- Forms one long and one short side of a small rectangular hood on a machine's roof.
- Datum: the hood's outer corner between these two sides, on top of its bottom frame.
- Bottom and top frames are flat steel, 205 x 120 mm outside; the top one begins at height 138 mm.
- A second wall closes the other two sides. Its long side has its inner face 118.5 mm from the datum's long face; its short side ends against this wall's long side.
- Carries only the top frame. Indoors.
- 20 a year.

Two sides in one piece need one bend and save a welded corner, so this is an L of 1.5 mm DC01, laser-cut and folded with a 1.5 mm inside radius.

The long leg runs the full 205 mm. The short leg stops at 118.5 mm, where it butts against the inner face of the opposite wall. That makes a plain corner joint which sets the hood's 120 mm width and is easy to tack. Along the 205 mm nothing stops the walls from sliding on each other, so their ends are set flush with the bottom frame before tacking.

The height is 138 mm throughout, so both frames sit flat on the edges. There are no flanges: the two frames hold the walls square once they are tacked on, and 1.5 mm is thick enough to tack without burning through.

The model, in FreeCAD:

```python
"""Hood wall.

The origin is the middle of the hood's plan, on top of its bottom frame; the datum corner lies at (-102.5, -60, 0).
"""

import math
import FreeCAD as App
import Part
from FreeCAD import Vector

HOOD = (205, 120, 138)
HOOD_T = 1.5


def hood_wall():
    """Sheet bent along the hood's left and front sides, with an inside radius of one thickness."""
    left, front = -HOOD[0] / 2, -HOOD[1] / 2
    right, back = HOOD[0] / 2, HOOD[1] / 2 - HOOD_T
    inner, outer = HOOD_T, 2 * HOOD_T
    cx, cy = left + outer, front + outer
    diagonal = math.sqrt(0.5)

    a = Vector(left, back, 0)
    b = Vector(left, cy, 0)
    c = Vector(cx, front, 0)
    d = Vector(right, front, 0)
    e = Vector(right, front + HOOD_T, 0)
    f = Vector(cx, front + HOOD_T, 0)
    g = Vector(left + HOOD_T, cy, 0)
    h = Vector(left + HOOD_T, back, 0)
    outer_mid = Vector(cx - outer * diagonal, cy - outer * diagonal, 0)
    inner_mid = Vector(cx - inner * diagonal, cy - inner * diagonal, 0)

    profile = Part.Wire([
        Part.LineSegment(a, b).toShape(),
        Part.Arc(b, outer_mid, c).toShape(),
        Part.LineSegment(c, d).toShape(),
        Part.LineSegment(d, e).toShape(),
        Part.LineSegment(e, f).toShape(),
        Part.Arc(f, inner_mid, g).toShape(),
        Part.LineSegment(g, h).toShape(),
        Part.LineSegment(h, a).toShape(),
    ])
    return Part.Face(profile).extrude(Vector(0, 0, HOOD[2]))


result = hood_wall()
Part.show(result)
```
